A hollow shaft carries 17.9 N m at peak, at up to 2,375 rpm, through a robot's forearm to its bend axis. Positions are from the rear face of its driven gear. On the outside: that gear, 28 bore, 0 to 22; a ball bearing 30 x 42, 23 to 30; another, 30 x 47, 798 to 807; a mitre gear, 30 bore, 811 to 831. Both gears are keyed. Two lip seals for 32 mm run between the bearings, on thin hard sleeves pressed on the shaft at 111 to 121 and 787 to 797. Inside, a 12 mm shaft turns at 4,025 rpm in needle bearings: 18 outside, −4 to 8; 16 outside, 142 to 156 and 683 to 697. A ball bearing, 24 outside, sits at 834 to 840 with a 19 x 5 seal behind it and a snap ring, SB 24, in front. The front is located, and the rear floats. 800 a year.

Precision tube of C45, 32 mm outside with a 15 mm bore, saves drilling an 847 mm bar. Only the ends are turned and bored, and the seats of bearings and gears are ground.

Between its bearings, 775 mm apart, the tube would whirl above 6,000 rpm, well over its 2,375. The full 32 mm runs between them and forms the shoulder for the front bearing. The ends step down to 30, and to 28 under the driven gear.

The two inner needle bearings lie in seats reamed 160 mm deep from each end, behind a wider way of 16.5, so they are pressed only over their own length.

The rear key lies partly over the 18 mm needle seat. A low-form keyseat, 3.1 mm deep, leaves 1.9 mm of wall there; the usual 4 mm would leave 1. Peak shear in that ring is below 20 MPa. A circlip groove behind the gear holds it on.

The model, in build123d:

```python
"""Bend tube, along z toward the wrist. z = 0 is level with axis 3, the elbow's; the rear face of the driven gear lies at z = 152."""

import math
from typing import NamedTuple
from build123d import *

FOREARM_LENGTH = 1025  # axis 3 to the wrist centre
FLOOR = Location()
STOCK = 3
PRESS, SHAFT_PRESS = 0.02, 0.01  # interference of a gear's hub, a pin's shank or a needle cup, and of a bearing's inner ring; outer rings slide in their seats
LEAD = 0.6  # lead-in of bores and spigots
DRILL_POINT = 140
WAYS = {"+X": (1, 0, 0), "-X": (-1, 0, 0), "+Y": (0, 1, 0), "-Y": (0, -1, 0), "+Z": (0, 0, 1), "-Z": (0, 0, -1)}


class ORing(NamedTuple):
    """Its groove squeezes it by a fifth, and it fills three quarters of the groove."""
    bore: float
    cord: float

    @property
    def deep(self):
        return 0.8 * self.cord

    @property
    def wide(self):
        return 1.3 * self.cord


def polar(radius, angle, at=(0, 0)):
    return (at[0] + radius * math.cos(math.radians(angle)), at[1] + radius * math.sin(math.radians(angle)))


def ring(circle, count, start=0, at=(0, 0)):
    """Places evenly spaced on a bolt circle."""
    return [polar(circle / 2, start + 360 * k / count, at) for k in range(count)]


class Side(NamedTuple):
    """A face square to an axis: the way it looks and its level. Places on it are (x, y), (x, z) or (y, z)."""
    way: str
    level: float

    def down(self, depth):
        return Side(self.way, self.level - depth * sum(WAYS[self.way]))

    def back(self):
        return Side({"+": "-", "-": "+"}[self.way[0]] + self.way[1], self.level)

    def point(self, u=0, v=0):
        return Vector({"X": (self.level, u, v), "Y": (u, self.level, v), "Z": (u, v, self.level)}[self.way[1]])

    def at(self, u=0, v=0, angle=0):
        """Where a piece stands on the face, its x turned from u toward v."""
        return Plane(self.point(u, v), self.point(*polar(1, angle)) - self.point(), WAYS[self.way]).location

    def plane(self):
        return Plane(self.point(), self.point(1, 0) - self.point(), WAYS[{"X": "+X", "Y": "-Y", "Z": "+Z"}[self.way[1]]])


class Flat(NamedTuple):
    """An open face: the stock above it goes, inside a round (d) or a rectangle (width, height); fit: it gets a finishing pass."""
    name: str
    side: Side
    size: object
    at: tuple = (0, 0)
    stock: float = STOCK
    hole: float = 0  # open in the middle
    fit: bool = False


class Bore(NamedTuple):
    """A round seat or recess; cored: what is open already; island: a spigot that stays in it."""
    name: str
    side: Side
    d: float
    depth: float
    at: tuple = (0, 0)
    cored: float = 0
    fit: bool = False
    island: float = 0


class Pocket(NamedTuple):
    """A window or recess round the given circles (u, v, radius); rim: only so much of it is metal; frame: of a slanted one; fit: its floor gets a finishing pass."""
    name: str
    side: Side
    circles: list
    depth: float
    rim: float = 0
    frame: Location = FLOOR
    fit: bool = False


class Groove(NamedTuple):
    """An undercut in a bore, from the side's level down."""
    name: str
    side: Side
    d: float
    width: float
    bore: float
    at: tuple = (0, 0)


class Track(NamedTuple):
    """A round-ended slot about the origin: the radius of its middle, and the angles of its ends' centres."""
    name: str
    side: Side
    radius: float
    width: float
    start: float
    end: float
    depth: float


class Lead(NamedTuple):
    """The lead-in of a bore that is cut from the other side."""
    name: str
    side: Side
    d: float
    at: tuple = (0, 0)


class Spots(NamedTuple):
    """Seats for screw heads, cut by a flat drill."""
    name: str
    side: Side
    at: list
    d: float
    depth: float


class Holes(NamedTuple):
    """Drilled holes; tapped if they have a pitch; sink: (d, depth) of a counterbore, cone: d of a countersink; on: how deep the drill runs on; frame: of a slanted hole."""
    name: str
    side: Side
    at: list
    d: float
    depth: float
    pitch: float = 0
    reamed: bool = False
    through: bool = False
    sink: tuple = None
    cone: float = 0
    on: float = 0
    frame: Location = FLOOR
    point: float = DRILL_POINT

    @property
    def drill(self):
        return round(20 * (self.d - self.pitch - 0.2 * self.reamed)) / 20

    @property
    def drilled(self):
        """Depth of the drill's full diameter."""
        return self.on or self.depth + (0 if self.through else 2 * self.pitch + self.reamed)


def outline(points):
    """A sketch through (u, v) or (u, v, corner radius)."""
    with BuildSketch() as shape:
        Polygon(*[p[:2] for p in points], align=None)
        for p in points:
            if len(p) > 2 and p[2]:
                fillet(shape.vertices().sort_by_distance((*p[:2], 0))[0], p[2])
    face = shape.sketch.face()
    return face if face.normal_at().Z > 0 else -face


def tangents(circles):
    """For circles in anticlockwise order: the angle at which the outer tangent leaves each for the next."""
    return [math.degrees(math.atan2(b[1] - a[1], b[0] - a[0]) - math.acos((a[2] - b[2]) / math.dist(a[:2], b[:2]))) for a, b in zip(circles, circles[1:] + circles[:1])]


def hull(circles, inset=0):
    """A sketch stretched round circles (u, v, radius), given anticlockwise."""
    angles = tangents(circles)
    with BuildSketch() as shape:
        with BuildLine():
            for c, following, start, end in zip(circles, circles[1:] + circles[:1], angles[-1:] + angles[:-1], angles):
                CenterArc(c[:2], c[2] - inset, start, (end - start) % 360)
                Line(polar(c[2] - inset, end, c), polar(following[2] - inset, end, following))
        make_face()
    return shape.sketch.face()


def curved_slot(track):
    with BuildSketch() as shape:
        with BuildLine() as middle:
            CenterArc((0, 0), track.radius, track.start, track.end - track.start)
        SlotArc(middle.edge(), track.width)
    return shape.sketch.face()


def slab(shape, side, height, draft=0, edge=0):
    """A sketch drawn up from a side, with draft, its far edge rounded."""
    with BuildPart() as solid:
        extrude(side.plane() * shape, height, dir=WAYS[side.way], taper=draft)
        if edge:
            fillet(solid.faces().sort_by(Axis((0, 0, 0), WAYS[side.way]))[-1].edges(), edge)
    return solid.part


def turned(profile, axis="Z", at=(0, 0)):
    """A profile of (radius, level) or (radius, level, corner radius) revolved about an axis through a place."""
    place = Plane(Side("+" + axis, 0).at(*at))
    with BuildPart() as solid:
        revolve(Plane(place.origin, place.x_dir, -place.y_dir) * outline(profile), Axis(place.origin, place.z_dir))
    return solid.part


def stepped(steps, start=0, bore=0, edge=LEAD):
    """The profile of a round piece from its (diameter, level reached), with both ends chamfered."""
    levels = [start] + [z for _, z in steps]
    outer = [p for (d, z), low in zip(steps, levels) for p in ((d / 2, low), (d / 2, z))]
    (r0, z0), (r1, z1), r = outer[0], outer[-1], bore / 2
    inner = [(r + edge, z1), (r, z1 - edge), (r, z0 + edge), (r + edge, z0)] if bore else [(0, z1), (0, z0)]
    return [(r0 - edge, z0), (r0, z0 + edge), *outer[1:-1], (r1, z1 - edge), (r1 - edge, z1), *inner]


def cutter(cut):
    """The room that one hole, bore or groove takes, below z = 0."""
    r = cut.d / 2
    if isinstance(cut, Groove):
        return turned([(0, 0), (r, 0), (r, -cut.width), (0, -cut.width)])
    if isinstance(cut, Lead):
        return turned([(0, 0), (r + LEAD, 0), (r - 1, -LEAD - 1), (0, -LEAD - 1)])
    if isinstance(cut, Spots):
        return turned([(0, 0), (r, 0), (r, -cut.depth), (0, -cut.depth)])
    if isinstance(cut, Bore):
        if cut.island:
            s = cut.island / 2
            return turned([(s - LEAD, 0), (r, 0), (r, -cut.depth), (s, -cut.depth), (s, -LEAD)])
        return turned([(0, 0), *([(r + LEAD, 0), (r, -LEAD)] if cut.fit else [(r, 0)]), (r, -cut.depth), (0, -cut.depth)])
    mouth = [(cut.sink[0] / 2, 0), (cut.sink[0] / 2, -cut.sink[1]), (r, -cut.sink[1])] if cut.sink else [(cut.cone / 2, 0), (r, r - cut.cone / 2)] if cut.cone else [(r, 0)]
    core = cut.drill / 2
    tip = cut.drilled + core / math.tan(math.radians(cut.point / 2))
    end = [(0, -cut.depth)] if cut.through else [(core, -cut.depth), (core, -cut.drilled), (0, -tip)] if cut.drilled > cut.depth and core < r else [(0, -tip)]
    return turned([(0, 0), *mouth, (r, -cut.depth), *end])


def machine(cuts):
    """Takes faces, seats, pockets and holes out of the piece that is being built."""
    for cut in cuts:
        if isinstance(cut, Flat):
            with BuildSketch(cut.side.plane()) as area:
                with Locations(cut.at):
                    Rectangle(*cut.size) if isinstance(cut.size, tuple) else Circle(cut.size / 2)
            extrude(area.sketch, cut.stock + 1, dir=WAYS[cut.side.way], mode=Mode.SUBTRACT)
        elif isinstance(cut, Pocket):
            add(cut.frame * slab(hull(cut.circles), cut.side.back(), cut.depth), mode=Mode.SUBTRACT)
        elif isinstance(cut, Track):
            add(slab(curved_slot(cut), cut.side.back(), cut.depth), mode=Mode.SUBTRACT)
        else:
            room, frame = cutter(cut), cut.frame if isinstance(cut, Holes) else FLOOR
            with Locations(*[frame * cut.side.at(*p) for p in (cut.at if isinstance(cut, (Holes, Spots)) else [cut.at])]):
                add(room, mode=Mode.SUBTRACT)


class Plug(NamedTuple):
    """A round motor connector: its thread and the socket's height; the plug's nut, its length to the cable, its nose, and the level of an angled one's arm."""
    thread: float
    pitch: float
    socket: float
    nut: float
    length: float
    nose: float
    arm: float


M17 = Plug(17, 1, 10, 22, 36, 14, 20)
M23 = Plug(23, 1, 12, 27, 36, 20, 23)


class Motor(NamedTuple):
    """AC servo. Its face lies on z = 0, its short shaft points to -z through a seal; stator, brake and encoder follow each other."""
    title: str
    square: float
    flange: float
    pilot: float
    circle: float
    screw: int
    shaft: float
    shaft_length: float
    shoulder: float
    stator: float
    brake: float
    encoder: float
    cap: float  # the encoder's diameter
    sockets: float  # from the axis
    power: Plug
    signal: Plug  # always another size, so the two can't be swapped
    end_screw: int
    seal: ORing  # in its face, round the pilot
    kg: float

    def holes(self, at=(0, 0)):
        return ring(self.circle, 4, 45, at)

    @property
    def on_cap(self):
        return self.sockets < self.cap / 2

    @property
    def socket_level(self):
        return self.stator + self.brake + self.encoder * self.on_cap

    @property
    def connectors(self):
        """Power and encoder: the place along x, and the size."""
        return (-self.sockets, self.power), (self.sockets, self.signal)

    def plugs(self, face, power_angle=0, encoder_angle=0):
        """Where the power plug and the encoder plug stand."""
        return [face * Location((x, 0, self.socket_level), (0, 0, angle)) for (x, _), angle in zip(self.connectors, (power_angle, encoder_angle))]


SMALL = Motor("AC servo motor 1 kW, 200 V, 3.18 N m, 9.55 at peak, to 5000 rpm, IP65, with 24 V brake of 3.8 N m and absolute encoder", 80, 10, 70, 90, 6, 19, 45, 3, 125, 45, 35, 72, 17, M23, M17, 6, ORing(73, 1.5), 4)
KEYS = {12: (4, 2.5, 1.8), 17: (5, 3, 2.3), 19: (6, 3.5, 2.8), 24: (8, 4, 3.3), 28: (8, 3.1, 2.2), 30: (8, 3.1, 2.2), 32: (10, 5, 3.3)}  # DIN 6885, the low form on the bend tube: width, depth in the shaft, depth in the hub
PLATE_REAR = 135
STOOL_LENGTH = 60
BEND_GEAR_X = 152
ROLL_GEAR_X = 169
TWIST_SHAFT = 12
NECK_END = -95  # from the wrist centre
FOREARM_END = FOREARM_LENGTH + NECK_END
NECK_BEARING = (30, 47, 9)
NECK_BEARING_X = FOREARM_END + 20
CIRCLIPS = {12: (1, 11.4, 1.1, 0, 2.4), 24: (1.2, 24.8, 1.3, 0, 2.2), 28: (1.5, 26.6, 1.6, 4.7, 3.2), 42: (1.75, 44.5, 1.85, 5.9, 4.1), 47: (1.5, 48.2, 1.7, 0, 2.9), 72: (1.5, 73.2, 1.7, 0, 3.5)}


def clip_seat(way, level, bore, at=(0, 0)):
    """The groove for a bore's circlip that bears at the level."""
    _, floor, slot, *_ = CIRCLIPS[bore]
    return Groove("circlip groove", Side(way, level + slot), floor, slot, bore, at)


class Mitre(NamedTuple):
    """A stock mitre gear, pressed on its shaft over a key; levels are measured from the apex."""
    module: float
    teeth: int
    face: float
    hub: float
    floor: float
    back: float
    recess: float
    bore: float

    @property
    def middle(self):
        return (self.floor + self.back) / 2


TUBE_MITRE = Mitre(2, 30, 11, 44, 42, 62, 36, 30)
TWIST_MITRE = Mitre(1.5, 24, 8.5, 24, 14, 29, 21, 12)
CROSS_FACE = 14
CROSS_GEAR_Y = 78
CROSS_BORE = 17
TUBE, TUBE_BORE, TUBE_END, TUBE_BEARING, NOSE_BEARING, NEEDLES = 32, 15, 28, (30, 42, 7), (12, 24, 6), (12, 18, 12)  # 6806, 6901, HK1212
INNER_NEEDLES, INNER_DEPTH, INNER_WAY, INNER_DRILL = (12, 16, 14), 160, 16.5, 15.8  # HK1214-2RS, held by its N6 seat as drawn cups are
SPACER = 4
NOSE_BEARING_X = FOREARM_LENGTH - TWIST_MITRE.back - SPACER - NOSE_BEARING[2]
TUBE_REAR = BEND_GEAR_X - 4
TUBE_FRONT = NOSE_BEARING_X + NOSE_BEARING[2] + 3
TUBE_BEARING_X = ROLL_GEAR_X + 6
NOSE_SEAL, NOSE_SEAL_X, NEEDLE_SEAT = (TWIST_SHAFT, 19, 5), NOSE_BEARING_X - 7, NEEDLES[2] + 0.5
TWIST_REAR = PLATE_REAR - STOOL_LENGTH + SMALL.shaft_length + 1
KEY_LENGTH = {12: 14, 17: 12, 19: 14, 28: 16, 30: 16}
CROSS_KEYS = ((TWIST_MITRE.bore, TWIST_MITRE.middle), (CROSS_BORE, CROSS_GEAR_Y + CROSS_FACE / 2))  # diameter and level
TUBE_KEYS = ((TUBE_END, TUBE_BEARING_X - 2 - KEY_LENGTH[TUBE_END] / 2), (TUBE_MITRE.bore, FOREARM_LENGTH - TUBE_MITRE.middle))
TWIST_KEYS = ((TWIST_SHAFT, TWIST_REAR + 8), (TWIST_SHAFT, FOREARM_LENGTH - TWIST_MITRE.middle))


def grooved(profile, level, d, width):
    """A stepped profile with a groove from the level up."""
    k = next(k for k, p in enumerate(profile) if p[1] > level)
    r = profile[k][0]
    return [*profile[:k], (r, level), (d / 2, level), (d / 2, level + width), (r, level + width), *profile[k:]]


def clip_groove(profile, d, level, way):
    """The groove for a circlip that bears at the level and lies that way from it."""
    _, floor, slot, *_ = CIRCLIPS[d]
    return grooved(profile, level - slot * (way < 0), floor, slot)


def keyseat(d, level):
    """For a round-ended key on the +x side of a shaft."""
    width, depth, _ = KEYS[d]
    half = (KEY_LENGTH[d] - width) / 2
    return Pocket("keyseat", Side("+X", d / 2 + 0.5), [(0, level - half, width / 2), (0, level + half, width / 2)], depth + 0.5)


TUBE_SEAT = NECK_BEARING[0] + SHAFT_PRESS
TUBE_STEPS = [(TUBE_END + PRESS, TUBE_BEARING_X - 1), (TUBE_SEAT, TUBE_BEARING_X + TUBE_BEARING[2]), (TUBE, NECK_BEARING_X), (TUBE_SEAT, TUBE_FRONT)]
CUP_R, INNER_CUP_R, NOSE_R, NOSE_SEAL_R = (NEEDLES[1] - PRESS) / 2, (INNER_NEEDLES[1] - PRESS) / 2, NOSE_BEARING[1] / 2, NOSE_SEAL[1] / 2
TUBE_NOSE = [(NOSE_R + LEAD, TUBE_FRONT), (NOSE_R, TUBE_FRONT - LEAD), (NOSE_R, NOSE_BEARING_X), (NOSE_SEAL_R + LEAD, NOSE_BEARING_X), (NOSE_SEAL_R, NOSE_BEARING_X - 2 * LEAD), (NOSE_SEAL_R, NOSE_SEAL_X),
             (INNER_WAY / 2, NOSE_SEAL_X)]
TUBE_TAIL = [(NEEDLES[1] / 2 + LEAD, TUBE_REAR), (CUP_R, TUBE_REAR + LEAD), (CUP_R, TUBE_REAR + NEEDLE_SEAT), (INNER_WAY / 2, TUBE_REAR + NEEDLE_SEAT)]
INNER_MOUTH, POINT_SLOPE = INNER_DEPTH - INNER_NEEDLES[2] - 1, 1 / math.tan(math.radians(DRILL_POINT / 2))
INNER_SEAT = [(INNER_WAY / 2, INNER_MOUTH), (INNER_CUP_R, INNER_MOUTH + (INNER_WAY / 2 - INNER_CUP_R) * POINT_SLOPE), (INNER_CUP_R, INNER_DEPTH), (INNER_DRILL / 2, INNER_DEPTH),  # radius, depth
              (INNER_DRILL / 2, INNER_DEPTH + 1), (TUBE_BORE / 2, INNER_DEPTH + 1 + (INNER_DRILL - TUBE_BORE) / 2 * POINT_SLOPE)]
TUBE_PROFILE = [*clip_groove(stepped(TUBE_STEPS, TUBE_REAR), TUBE_END, BEND_GEAR_X, -1)[:-2], *TUBE_NOSE, *[(r, TUBE_FRONT - depth) for r, depth in INNER_SEAT],
                *[(r, TUBE_REAR + depth) for r, depth in INNER_SEAT[::-1]], *TUBE_TAIL[::-1]]
NOSE_GROOVE = clip_seat("+Z", NOSE_BEARING_X + NOSE_BEARING[2], NOSE_BEARING[1])
CROSS_CUTS, TUBE_CUTS, TWIST_CUTS = ([keyseat(*key) for key in keys] for keys in (CROSS_KEYS, TUBE_KEYS, TWIST_KEYS))
outside = turned(TUBE_PROFILE)
core = None
cuts = [NOSE_GROOVE, *TUBE_CUTS]

with BuildPart() as casting:
    add(outside)
    if core:
        add(core, mode=Mode.SUBTRACT)
    machine(cuts)

result = casting.part
```
